The fuses of a field robot sit in a steel case; please design its lid. Thirty a year. Damp, dust, drips from above.

Datum: the outside of the case's rear and right walls, and its underside. The case is 272 long and 232 wide, and its rim is 55.5 high. Both side walls run on forward to 286, to either side of a fan filter that should be shielded. The filter sits midway across the front wall, stands 4 out from it and reaches 44 high. The right wall has M4 nuts at x 13 and 279, 39 high. The left wall has 5.5 holes at x 13 and 255, 49.5 high, and no nuts. Case and lid are painted, and their folds scatter: allow 1.6 in length and width.

The lid must come off to the right with everything else in place. On both sides a rail runs lengthwise over the case, with its lower edge 77 above the datum. In front, a 28 mm gas strut crosses the lid's way: its axis falls forward from x 275 at 95 high, by 137 in 182. Below the lid's way lies the right track, which reaches 10 above the datum at the case's rear end and falls away forward.

The lid has to lift over the rim and still pass under the rail, so its lips are short: 14 deep, which covers the rim by 11, and 16 on the left, for the nuts there. Lifted by 15 it is free, with 3.5 left under the rail, and its right side passes 7 above the track. At rest, the front lip ends 0.5 above the filter, which stands 1.7 further out and would catch the drips. So the lip's edge is folded forward to x 292, as a roof that reaches 16 beyond the filter. On the way out, this roof clears the strut by 2.9.

It is 1.5 mm mild steel, laser-cut and folded, with welded corners to keep drips out. The front corners are welded only on top: below, a 4 mm slot at each end of the front lip stays open for the case's side walls. The 1.6 of play is split between front and rear; across the width it all lies on the left, so the right side can seat flat and be screwed.

That right side is a skirt down to 2 above the case's foot, and it runs on beside the filter. Its front upper corner is cut by 11 x 8. Left square, it would hit the strut on the way out; cut, it clears by 2.5.

The left lip carries its own nuts. Their screws reach into the wall's holes as pegs and hold the lid down without pulling the play shut. M4 clinch nuts ask for about 7 to the sheet's edge. In a lip of 14 these would have 5, and the edge would bulge in the press, so the left lip is 2 deeper and gives them 7.

CAD program (FreeCAD, mm):

```python
"""Cover. A lid with a lip over each wall; the right one is a skirt, which runs on beside the fan's filter, and the front one is folded forward over it.

The front is +x, the right side -y. The brief's datum corner lies at x -460, y -116, z 340.
"""

import math

import FreeCAD as App
import Part
from FreeCAD import Vector

RIGHT, LEFT = -1, 1
CLEAR = {2: 2.4, 2.5: 2.9, 3: 3.4, 4: 4.5, 5: 5.5, 6: 6.6, 8: 9, 10: 11}
CLINCH_HOLE = {3: 4.2, 4: 5.4, 5: 6.4}
HULL_Z = (118, 340)
CASE_T = 1.5
CASE_X = (-460, -188)
CASE_Y = 116
CASE_TOP = 397
CORNER_GAP, COVER_LIP, SKIRT_END = 0.2, 14, -168  # the lid is short enough to rise past the gas strut
LEFT_LIP = 16  # deeper than the others, so that its clinch nuts sit 7 from the edge
COVER_PLAY = 1.6
COVER_SCREWS, COVER_PEGS = [(-447, 379), (-181, 379)], [(-447, 389.5), (-205, 389.5)]


def drill(places, y, side, d, depth):
    """Cutters for holes at places in x and z, which run outward from y on the given side."""
    return [Part.makeCylinder(d / 2, depth, Vector(x, side * y, z), Vector(0, side, 0)) for x, z in places]


def block(x, y, z):
    """A box between pairs of coordinates."""
    return Part.makeBox(x[1] - x[0], y[1] - y[0], z[1] - z[0], Vector(x[0], y[0], z[0]))


def outline(points, radii):
    """A face with the given radius at each corner; the rounded corners are square."""
    starts, ends, arcs = [], [], []
    for i, (p, r) in enumerate(zip(points, radii)):
        a = (points[i - 1] - p).normalize()
        b = (points[(i + 1) % len(points)] - p).normalize()
        starts.append(p + a * r)
        ends.append(p + b * r)
        arcs.append(p + (a + b) * (r * (1 - math.sqrt(0.5))))
    edges = []
    for i, r in enumerate(radii):
        if r:
            edges.append(Part.Arc(starts[i], arcs[i], ends[i]).toShape())
        edges.append(Part.LineSegment(ends[i], starts[(i + 1) % len(points)]).toShape())
    return Part.Face(Part.Wire(edges))


def strip(left, normal, t, r):
    """The section of a sheet of thickness t that lies to the right of the points, seen against normal, bent at inner radius r."""
    ways = [(b - a).normalize() for a, b in zip(left, left[1:])]
    normals = [w.cross(normal) for w in (ways[0], *ways, ways[-1])]
    right = [p + (a + b) * (t / (1 + a.dot(b))) for p, a, b in zip(left, normals, normals[1:])]
    left_radii = [r if a.cross(b).dot(normal) > 0 else r + t for a, b in zip(ways, ways[1:])]
    right_radii = [2 * r + t - radius for radius in left_radii]
    return outline(left + right[::-1], [0, *left_radii, 0, 0, *right_radii[::-1], 0])


# Its rear corners and the tops of its front corners are welded shut; the seams are left out.
# The slots at the front lip's ends stay open for the case's side walls
out, corner, inner = CASE_T + COVER_PLAY / 2, 2 * CASE_T + 1, CASE_Y + COVER_PLAY
x0, x1, right, left = CASE_X[0] - out, CASE_X[1] + out, -CASE_Y - CASE_T, inner + CASE_T
top, low = CASE_TOP + CASE_T, HULL_Z[1] + 2
lip, left_lip, edge = top - COVER_LIP, top - LEFT_LIP, top - corner

points = [(right, low), (right, top), (left, top), (left, left_lip)]
section = strip([Vector(x0 + corner, y, z) for y, z in points], Vector(1, 0, 0), CASE_T, CASE_T)
cover = section.extrude(Vector(x1 - x0 - 2 * corner, 0, 0))

points = [(x0, lip), (x0, top), (x1, top), (x1, lip + CASE_T), (SKIRT_END, lip + CASE_T)]
section = strip([Vector(x, corner - CASE_Y, z) for x, z in points], Vector(0, -1, 0), CASE_T, CASE_T)
lips = section.extrude(Vector(0, CASE_Y + inner - 2 * corner, 0))

points = [(x0, low), (SKIRT_END, low), (SKIRT_END, edge - 8), (SKIRT_END - 11, edge), (x0, edge), (x0, low)]
skirt = Part.Face(Part.makePolygon([Vector(x, -CASE_Y, z) for x, z in points])).extrude(Vector(0, -CASE_T, 0))

cover = cover.multiFuse([
    lips,
    skirt,
    block((x0, x1), (inner, left), (left_lip, edge)),
    block((x0, x0 + CASE_T), (CORNER_GAP - CASE_Y, inner - CORNER_GAP), (lip, edge)),
]).removeSplitter()

holes = drill(COVER_SCREWS, CASE_Y, RIGHT, CLEAR[4], CASE_T)
holes += drill(COVER_PEGS, inner, LEFT, CLINCH_HOLE[4], CASE_T)
cover = cover.cut(Part.makeCompound(holes))

result = cover
Part.show(result)
```
